In a robot's wrist this shaft takes a belt pulley's turn to a mitre gear. Measured from the point where the wrist's axes cross, the gear's back stands at 24 mm, against a 0.5 mm shim; its bore is 10 mm, with a 3 × 8 mm key. Two ball bearings, 12 × 24 × 6 mm, start at 31 and 48 mm, with a rib of their housing between the outer rings, and the shaft has to be held endwise by them. The pulley, with a 12.02 mm bore and a 4 × 16 mm key, spans 57.5 to 77.5 mm. Peak torque is 2.9 N·m, at up to 5,000 rpm. 600 a year.

The bought pieces fix the bores, so the work is in the shoulders. I turn the shaft from C45, 65.5 mm long, from 12 mm beyond the crossing point to the pulley's far end. A 15 mm collar between 24.5 and 31 mm seats the gear's shim on one side and the first bearing on the other. A circlip groove at 54 mm holds the second bearing. The long end is ground to 12.01 mm in one pass: the inner rings press on by 0.01 mm, and the pulley, with its slightly larger bore, still slides on. The gear's end is 9.98 mm for a sliding fit. Counting only the 8.2 mm left beside its key seat, 2.9 N·m gives 27 MPa in torsion, low for C45 without hardening.

CAD program (FreeCAD, mm):

```python
"""Cross shaft. Brings a belt pulley's turn to a mitre gear in a robot's wrist.
z = 0 is the shaft's gear end, 12 mm from the point where the wrist's axes cross; the pulley lies toward +z."""

import FreeCAD as App
import Part
from FreeCAD import Vector

UP = Vector(0, 0, 1)
PRESS = 0.01
SMALL_KEY = (4, 16)
MITRE_KEY = (3, 8)
KEY_PROUD = {6: 2.5, 4: 1.5, 3: 1.2}
PULLEY_Y = 57.5
SHAFT_BEARING = (12, 24, 6)
SHAFT_BEARINGS_Y = (31, 48)
MITRE_MOUNT = 24
MITRE_BORE = 10
SHIM = (MITRE_BORE, 16, 0.5)
MITRE_SHOULDER = MITRE_MOUNT + SHIM[2]


def turned(profile):
    """A body of revolution from (radius, height) points."""
    points = [Vector(r, 0, z) for r, z in profile]
    face = Part.Face(Part.makePolygon(points + points[:1]))
    return face.revolve(Vector(0, 0, 0), UP, 360)


def tube(bore, outside, z0, z1):
    return turned([(bore / 2, z0), (outside / 2, z0), (outside / 2, z1), (bore / 2, z1)])


def key_seat(key, shaft, z):
    """The closed keyway in a shaft along z, on its +x side."""
    wide, long = key
    depth = wide - KEY_PROUD[wide]
    x, r = shaft / 2 - depth, wide / 2
    low, high = z - long / 2, z + long / 2
    a, b = Vector(x, r, low + r), Vector(x, r, high - r)
    c, d = Vector(x, -r, high - r), Vector(x, -r, low + r)
    outline = Part.Wire([
        Part.LineSegment(a, b).toShape(),
        Part.Arc(b, Vector(x, 0, high), c).toShape(),
        Part.LineSegment(c, d).toShape(),
        Part.Arc(d, Vector(x, 0, low), a).toShape(),
    ])
    return Part.Face(outline).extrude(Vector(depth + 1.01, 0, 0))


SHAFT_END = 12
MITRE_KEY_AT = 18.5
CLIP_Y, CLIP = SHAFT_BEARINGS_Y[1] + SHAFT_BEARING[2], (11.5, 1.1, 1, 15.2)  # DIN 471 12 x 1: groove, its width, thickness, outside
KEY_Y = PULLEY_Y + 10

edge = 0.4
gear_r, gear_end = (MITRE_BORE - 0.02) / 2, MITRE_SHOULDER - SHAFT_END
collar_r, collar_end = 15 / 2, SHAFT_BEARINGS_Y[0] - SHAFT_END
shaft_r, length = (SHAFT_BEARING[0] + PRESS) / 2, PULLEY_Y + 20 - SHAFT_END

# a chamfer on each corner that stands out
CROSS_SHAFT = [
    (0, 0),
    (gear_r - edge, 0),
    (gear_r, edge),
    (gear_r, gear_end),
    (collar_r - edge, gear_end),
    (collar_r, gear_end + edge),
    (collar_r, collar_end - edge),
    (collar_r - edge, collar_end),
    (shaft_r, collar_end),
    (shaft_r, length - edge),
    (shaft_r - edge, length),
    (0, length),
]

shaft = turned(CROSS_SHAFT)
shaft = shaft.cut(tube(CLIP[0], CLIP[3], CLIP_Y - SHAFT_END, CLIP_Y - SHAFT_END + CLIP[1]))
shaft = shaft.cut(key_seat(MITRE_KEY, MITRE_BORE, MITRE_KEY_AT - SHAFT_END))
shaft = shaft.cut(key_seat(SMALL_KEY, SHAFT_BEARING[0], KEY_Y - SHAFT_END))

result = shaft
Part.show(result)
```
